A balancing cylinder swings on a 40 mm pin in two tapered roller bearings, and this part keeps their inner rings apart, at a nominal 270.1 mm between the facing ends. It surrounds the pin inside a cored yoke of 52 mm bore, stands still while the yoke rocks round it, and is squeezed endwise with 10 kN. Bearings and yoke vary from one unit to the next, yet each pair has to end up with 0.03 mm of preload; 500 units a year are assembled. The bearings are greased, but the space between them is not closed: the cylinder's air side breathes through the yoke's bore, past this part, and out by a 40 micron filter.

Preload of 0.03 mm cannot come from stacked tolerances, so the length is made the adjustable size. The tube is sawn overlong from S355 stock, and both ends are ground to suit the measured pair, nominally to 270.1 mm. Grinding also makes them parallel, so the rings are not tilted.

The section is 48 mm outside with a 3.5 mm wall. The 41 mm bore clears the pin by 0.5 mm all round, and the outside clears the rocking yoke by 2 mm. Its 489 mm² carries 10 kN at 20 MPa, which shortens the tube by about 0.026 mm. That is close to the preload itself, so the length has to be judged with the stack clamped. Damp air from outside passes the tube at every stroke, so oil alone would not keep rust off for long. The tube gets a thin coat of grease inside and out, and its ground ends are wiped clean. Nothing rubs the coat off, but grease must not fill the 2 mm gap, through which the cylinder breathes.

The model, in OpenSCAD:

```openscad
// Trunnion distance tube.

$fn = 96;

BEARING_W = 19;
SPACER_W = 9;
SIDE_PLAY = 0.1;
SPACER_L = SPACER_W - SIDE_PLAY / 2;
DISTANCE_D = 48;
DISTANCE_WALL = 3.5;
CHEEK_GAP = 326;

eps = 0.01;

function distance_length(gap) = gap - 2 * (SPACER_L + BEARING_W);

module distance_tube(gap) {
    length = distance_length(gap);
    rotate([0, 90, 0])
        difference() {
            cylinder(d = DISTANCE_D, h = length, center = true);
            cylinder(d = DISTANCE_D - 2 * DISTANCE_WALL, h = length + 2 * eps, center = true);
        }
}

distance_tube(CHEEK_GAP);
```
